This part closes the rear of a servo motor, carries the floating bearing and houses the brake. Zero is the housing's rear end, rearward positive; angles from the top.

- Housing: 126 bore, 7 deep; M6 threads on a 142 circle at 60, 120, 240 and 300°.
- Bearing 52 x 15, from -11.5, free to slide, with a 2 mm high wave spring behind it.
- Brake: seats at 8, centred on 93.9, ends at 46.2; four M4 screws on an 86 circle, diagonal. Its M8 x 1 panel socket screws into the wall 49 above the axis.
- Next cover: meets it at 61 with a 116 spigot 5.5 long; four M5 screws on a 105 circle, diagonal, and two M4 at 90 and 270°, all reaching in to about 46.
- M23 receptacle: 26 square, M2.5 screws at 19.8 square, at -26° and 33.

Loads: 250 N on the bearing, 10 Nm from the brake. IP65. 2,500 a year.

One A356 casting combines bearing wall and brake barrel, so both seats are turned on one axis. A metal mould gives the cored inside with 1.5° of draft.

The wall is 8 mm, which is also the thread length for the brake's M4 screws; 10 Nm puts only 58 N on each. The bearing seat is 52.02, so the outer ring can slide as the housing warms.

The barrel is 126 outside. Six ribs inside it carry the long screws, and their inner faces are bored to 94 to centre the brake. They end 0.3 short of the next cover's spigot, so that cover seats on the barrel's rim alone. A milled flat takes the receptacle; its screw holes are blind, so coolant can't follow them. The housing spigot has an O-ring groove.

The model, in FreeCAD:

```python
"""Rear shield. z runs rearward along the shaft and x points up; angles turn from x towards y, anticlockwise as seen from the rear."""

import FreeCAD as App
import Part
from FreeCAD import Vector
from math import atan2, cos, degrees, radians, sin, sqrt, tan

SPIGOT_PLAY = 0.08
LEAD_IN = 0.5
O_GROOVE_W = 2
O_GROOVE_DEPTH = 1.15
TAP_DRILL = {2.5: 2.05, 3: 2.5, 4: 3.3, 5: 4.2, 6: 5, 8: 6.8}
CLEARANCE = {2.5: 2.9, 3: 3.4, 4: 4.5, 5: 5.5, 6: 6.6}  # ISO 273 medium
DRILL_POINT = 0.5 / tan(radians(59))
DIAGONALS = (45, 135, 225, 315)
CAST_DRAFT = 1.5
LOBE_CIRCLE = 142
REAR_ANGLES = (60, 120, 240, 300)
SPIGOT_D, SPIGOT_L, SPIGOT_BORE = 126, 6, 115
HOUSING_W = 139
LOBE_W = 90
NOTCH_R = 6
EDGE_R = 1
SHIELD_PLATE_T, COLLAR_D, COLLAR_END, BARREL_D, SHIELD_L = 8, 138, 16, 126, 61
SCALLOP_D = 15
REAR_BEARING, REAR_BEARING_Z, REAR_BOSS_D, REAR_BOSS_H = (25, 52, 15), -11.5, 66, 12  # 6205
WAVE_ROOM, SHIELD_HOLE = 2, 44
BARREL_BORE, BRAKE_SEAT_D, RIB_W = 113, 94, 12
COVER_SPIGOT_D, COVER_SPIGOT_L = 116, 5.5
RIB_RELIEF = 0.3  # the ribs end short of the next cover's spigot, so that the cover seats on the barrel's rim alone
TIE_CIRCLE, TIE_TAP, CARRIER_ANGLES, CARRIER_TAP = 105, (5, 13, 16), (90, 270), (4, 11, 13.5)
BRAKE_CIRCLE, BRAKE_TAP = 86, (4, SHIELD_PLATE_T, SHIELD_PLATE_T)
BRAKE_SOCKET_R = 49
BRAKE_SOCKET_D = 8
FEEDBACK_ANGLE, FEEDBACK_Z, FEEDBACK_FLAT = -26, 33, 61.5
SLIP = 0.02
SIGNAL = dict(d=23, long=18, threaded=9, flange=26, t=2.5, holes=19.8, screw=2.5, tail=18, back=5.5)  # M23 x 1
SIGNAL_HOLE = 19
SIGNAL_TAP = (2.5, 3.4, 4.1)
Z_AXIS = Vector(0, 0, 1)


def polar(r, angle, z=0):
    return Vector(r * cos(radians(angle)), r * sin(radians(angle)), z)


def around(circle, angles, z=0):
    return [polar(circle / 2, a, z) for a in angles]


def square(side):
    return [Vector(i * side / 2, j * side / 2, 0) for i in (1, -1) for j in (1, -1)]


def drafted(length, angle):
    return length * tan(radians(angle))


def joined(runs):
    """A closed wire through single points and three-point arcs, with straight lines between them."""
    edges = []
    for run, following in zip(runs, runs[1:] + runs[:1]):
        if len(run) == 3:
            edges.append(Part.Arc(*run).toShape())
        if (following[0] - run[-1]).Length > 1e-6:
            edges.append(Part.LineSegment(run[-1], following[0]).toShape())
    return Part.Wire(edges)


def figure(points):
    """A closed outline through (x, y, z), with a corner radius where a fourth number stands."""
    corners = [Vector(*p[:3]) for p in points]
    runs = []
    for i, corner in enumerate(corners):
        if len(points[i]) == 3:
            runs.append([corner])
            continue
        radius = points[i][3]
        before = (corners[i - 1] - corner).normalize()
        after = (corners[(i + 1) % len(corners)] - corner).normalize()
        half = before.getAngle(after) / 2
        reach = radius / tan(half)
        middle = corner + (before + after).normalize() * (radius / sin(half) - radius)
        runs.append([corner + before * reach, middle, corner + after * reach])
    return joined(runs)


def revolved(profile):
    """The solid of a half section through (diameter, z), turned about the shaft."""
    face = Part.Face(figure([(d / 2, 0, *rest) for d, *rest in profile]))
    return face.revolve(Vector(0, 0, 0), Z_AXIS, 360)


def ring(bore, outside, start, end):
    """The profile of a plain ring."""
    return [(bore, start), (outside, start), (outside, end), (bore, end)]


def tapped(thread, depth, drilled):
    """A tapped hole that runs down from the origin and ends in the drill's point."""
    core = TAP_DRILL[thread]
    steps = [(core, -depth), (core, -drilled)] if drilled > depth else []
    return revolved([(0, 0), (thread, 0), (thread, -depth), *steps, (0, -drilled - DRILL_POINT * core * bool(steps))])


def o_groove(d, middle):
    return ring(d - 2 * O_GROOVE_DEPTH, d + 1, middle - O_GROOVE_W / 2, middle + O_GROOVE_W / 2)


def spigot(d, root, tip):
    """From the shoulder to the chamfered tip."""
    d -= SPIGOT_PLAY
    return [(d, root), (d, tip - LEAD_IN * (1 if tip > root else -1)), (d - 2 * LEAD_IN, tip)]


def mouth(d, face, floor, lead=LEAD_IN):
    """A bore from its chamfered mouth to its floor."""
    return [(d + 2 * lead, face), (d, face + lead * (1 if floor > face else -1)), (d, floor)]


def radial(angle, r, z):
    """A placement that faces outward from the axis, with its y along the shaft."""
    return App.Placement(polar(r, angle, z), App.Rotation(polar(1, angle + 90), Z_AXIS, polar(1, angle), "ZXY"))


def cross_outline(z=0, inset=0):
    """The four lobes of the housing with the notches between them."""
    disc = HOUSING_W / 2 - 0.2
    edge_x, edge_y = HOUSING_W / 2 - EDGE_R, LOBE_W / 2 - EDGE_R
    notch_y = LOBE_W / 2 + NOTCH_R
    notch_x = sqrt((disc + NOTCH_R) ** 2 - notch_y ** 2)
    lean = degrees(atan2(notch_y, notch_x))
    # centre, radius, start and end angle of each arc in the first quarter
    quarter = [(edge_x, edge_y, EDGE_R - inset, 0, 90),
               (notch_x, notch_y, NOTCH_R + inset, 270, 180 + lean),
               (0, 0, disc - inset, lean, 90 - lean),
               (notch_y, notch_x, NOTCH_R + inset, 270 - lean, 180),
               (edge_y, edge_x, EDGE_R - inset, 0, 90)]
    arcs = []
    for turn in (0, 90, 180, 270):
        for x, y, radius, start, end in quarter:
            centre = App.Rotation(Z_AXIS, turn).multVec(Vector(x, y, z))
            arcs.append([centre + polar(radius, turn + a) for a in (start, (start + end) / 2, end)])
    return joined(arcs)


REAR_SEAT_END = REAR_BEARING_Z + REAR_BEARING[2] + WAVE_ROOM
SHIELD_SPIGOT = spigot(SPIGOT_D, 0, -SPIGOT_L)
SHIELD_BARREL = [(COLLAR_D, SHIELD_PLATE_T), (COLLAR_D, COLLAR_END - 1), (COLLAR_D - 2, COLLAR_END), (BARREL_D, COLLAR_END, 1.5),
                 (BARREL_D, SHIELD_L - 0.3), (BARREL_D - 0.6, SHIELD_L)]
SHIELD_FRONT_BORE = [*mouth(REAR_BEARING[1] + SLIP, -REAR_BOSS_H, REAR_SEAT_END), (SHIELD_HOLE, REAR_SEAT_END)]
RIB_END = SHIELD_L - COVER_SPIGOT_L - RIB_RELIEF
SHIELD_REAR_BORE = [*mouth(COVER_SPIGOT_D, SHIELD_L, RIB_END), (BRAKE_SEAT_D, RIB_END), (BRAKE_SEAT_D, SHIELD_PLATE_T), (SHIELD_HOLE, SHIELD_PLATE_T)]
SHIELD_HOLLOW = [(REAR_BOSS_D, -REAR_BOSS_H), (REAR_BOSS_D + 1.5, 0, 3), (SPIGOT_BORE - 1, 0, 2), (SPIGOT_BORE, -SPIGOT_L), (SPIGOT_BORE, -REAR_BOSS_H)]  # as cast
SHIELD_FLOOR = SHIELD_PLATE_T + 1
FEEDBACK_SEAT = radial(FEEDBACK_ANGLE, FEEDBACK_FLAT, FEEDBACK_Z)
FEEDBACK_SEAT_L = SIGNAL["flange"] + 1


def rib_outline(z, inset=0):
    middle, length, width = BRAKE_SEAT_D / 2 + 8.5, 22, RIB_W + 2.5
    return figure([(middle + i * (length / 2 - inset), j * (width / 2 - inset), z, 5 - inset)
                   for i, j in ((1, 1), (-1, 1), (-1, -1), (1, -1))])


def shield_room():
    """The cored inside of the barrel, between six ribs for the screws"""
    floor_d = BARREL_BORE - 2 * drafted(SHIELD_L - SHIELD_FLOOR, CAST_DRAFT)
    room = revolved([(0, SHIELD_FLOOR), (floor_d, SHIELD_FLOOR, 3), (BARREL_BORE, SHIELD_L), (0, SHIELD_L)])
    top = RIB_END + 1
    rib = Part.makeLoft([rib_outline(SHIELD_PLATE_T), rib_outline(top, drafted(top - SHIELD_PLATE_T, CAST_DRAFT))], True, True)
    return room.cut([rib.rotated(Vector(0, 0, 0), Z_AXIS, a) for a in DIAGONALS + CARRIER_ANGLES])


plate = Part.makeLoft([cross_outline(), cross_outline(SHIELD_PLATE_T, drafted(SHIELD_PLATE_T, CAST_DRAFT))], True, True)
barrel = revolved([(0, SHIELD_PLATE_T), *SHIELD_BARREL, (0, SHIELD_L)])
front = revolved([(0, 0), *SHIELD_SPIGOT, (SPIGOT_BORE - 2, -SPIGOT_L), (SPIGOT_BORE - 2, -REAR_BOSS_H), (0, -REAR_BOSS_H)])
part = plate.fuse(barrel).fuse(front).removeSplitter()

part = part.cut(revolved(SHIELD_HOLLOW))
part = part.cut(shield_room())
part = part.cut(revolved([(0, -REAR_BOSS_H), *SHIELD_FRONT_BORE, *SHIELD_REAR_BORE[::-1], (0, SHIELD_L)]))
part = part.cut(revolved(o_groove(SPIGOT_D, -SPIGOT_L / 2)))

for p in around(LOBE_CIRCLE, REAR_ANGLES, SHIELD_PLATE_T):
    part = part.cut(Part.makeCylinder(SCALLOP_D / 2, COLLAR_END + 2 - SHIELD_PLATE_T, p))
    part = part.cut(Part.makeCylinder(CLEARANCE[6] / 2, SHIELD_PLATE_T + 2, p - Vector(0, 0, SHIELD_PLATE_T + 1)))

for circle, angles, z, tap in ((TIE_CIRCLE, DIAGONALS, RIB_END, TIE_TAP), (TIE_CIRCLE, CARRIER_ANGLES, RIB_END, CARRIER_TAP),
                               (BRAKE_CIRCLE, DIAGONALS, SHIELD_PLATE_T, BRAKE_TAP)):
    part = part.cut([tapped(*tap).translated(p) for p in around(circle, angles, z)])

part = part.cut(Part.makeCylinder(BRAKE_SOCKET_D / 2, 2 * 12, Vector(BRAKE_SOCKET_R, 0, SHIELD_PLATE_T - 12)))

seat = Part.makeBox(40, FEEDBACK_SEAT_L, 3, Vector(-20, -FEEDBACK_SEAT_L / 2, 0))
signal_hole = Part.makeCylinder(SIGNAL_HOLE / 2, 9, Vector(0, 0, -9))
signal_taps = [tapped(*SIGNAL_TAP).translated(p) for p in square(SIGNAL["holes"])]
for tool in (seat, signal_hole, *signal_taps):
    part = part.cut(tool.transformed(FEEDBACK_SEAT.toMatrix()))

result = part.removeSplitter()
Part.show(result)
```
